Design the sheet from which a ten-pole rotor core is stacked, 54 mm long in two equal packs. The packs are pressed on a knurled shaft seat of Ø32.06 and turned 3° from each other, so the sheets need something for assembly pins to hold. Ten magnets lie round each pack on a radius of 36.55 mm; each spans 33° and is 3 mm thick at its edges. They must sit at an even 36° pitch while their glue cures. The core carries the magnets' flux and a peak torque of 23 N·m at up to 3,000 rpm. At 20,000 motors a year this comes to 2.16 million sheets 0.5 mm thick.

Over two million sheets a year settle it: M400-50A electrical steel, pierced and blanked in a progressive die, with every feature in the flat outline.

The sheet is Ø73, which leaves 0.05 mm for glue under the magnets. Between neighbours there is 3° of room, 1.9 mm at this radius. A rib 1.7 mm wide fills it with about 0.1 mm to spare on each side, so the ribs set the pitch and no jig is needed. They are 0.8 mm high, far below the magnets' edges, to lead little flux past the gap.

The Ø32 bore presses on the seat by 0.06 mm. Five Ø8 holes on Ø52 take the pins that turn one pack against the other, and they lighten the core. Outside them 6.5 mm of steel remains. Half a pole's flux, about 10.5 mm wide at 0.85 T, gives at most 1.4 T there, which the steel carries easily.

The part in build123d (millimetres):

```python
"""Rotor lamination."""

from build123d import *

SHEET_T = 0.5
POLES = 10
CORE_D, CORE_BORE, CORE_HOLES, CORE_HOLE_D, CORE_HOLE_PCD = 73, 32, 5, 8, 52
POLE_RIB_W, POLE_RIB_H = 1.7, 0.8  # between the magnets

with BuildPart() as lamination:
    with BuildSketch():
        Circle(CORE_D / 2)
        with PolarLocations(CORE_D / 2, POLES, 180 / POLES):
            RectangleRounded(2 * POLE_RIB_H, POLE_RIB_W, 0.3)
        Circle(CORE_BORE / 2, mode=Mode.SUBTRACT)
        with PolarLocations(CORE_HOLE_PCD / 2, CORE_HOLES):
            Circle(CORE_HOLE_D / 2, mode=Mode.SUBTRACT)
    extrude(amount=SHEET_T)

result = lamination.part
```
